- Purpose: close the open lower end of a picnic table leg, spread its load on turf or paving, and take a ground anchor.
- Datum: the leg's centre. "Outboard" points away from the table.
- The leg is a steel tube, 70 mm inboard to outboard and 40 mm wide, with a 3 mm wall; the joint must be watertight.
- A cross member 40 mm wide starts at the leg's inboard face, 35 mm from the datum. Its underside is level with the leg's end and is also joined to this part.
- Anchor: M10 with a 20 mm washer, outboard of the leg.
- The bench edge above is 127 mm outboard; stay inside it, so that nobody trips.
- Load: 1,900 N down the leg.
- Always damp. The workshop stocks 5 mm steel plate for other pieces of the table.
- 800 a year.

A flat plate does all three jobs. It is laser cut from the stocked 5 mm plate, in S235 so that it welds to the tube, and coated with the frame.

The outline is 80 x 140 mm. The 80 mm width leaves 20 mm on each side of the leg for the weld. Inboard the plate reaches 50 mm, which puts 15 mm under the cross member for its seam. Outboard it reaches 90 mm, well inside the bench edge, to make room for the anchor.

The 12 mm anchor hole sits 65 mm out. Its washer clears the leg by 20 mm and the plate's end by 15 mm.

Spread evenly, 1,900 N presses on the soil at 0.17 MPa. The 55 mm lip beyond the leg then bends with about 20 Nm, or 62 MPa, against a yield of 235. Corners are rounded to 10 mm.

The model, in FreeCAD:

```python
"""Foot. Seals the foot of a leg, and spreads its load."""

import FreeCAD as App
import Part
from FreeCAD import Vector

FOOT_W, FOOT_IN, FOOT_OUT, FOOT_T, FOOT_R = 80, 50, 90, 5, 10
ANCHOR_D, ANCHOR_Y = 12, 65

foot = Part.makeBox(FOOT_W, FOOT_IN + FOOT_OUT, FOOT_T, Vector(-FOOT_W / 2, -FOOT_IN, 0))
upright_edges = [e for e in foot.Edges if e.BoundBox.ZLength > FOOT_T / 2]
foot = foot.makeFillet(FOOT_R, upright_edges)
anchor_hole = Part.makeCylinder(ANCHOR_D / 2, FOOT_T, Vector(0, ANCHOR_Y, 0))

result = foot.cut(anchor_hole)
Part.show(result)
```
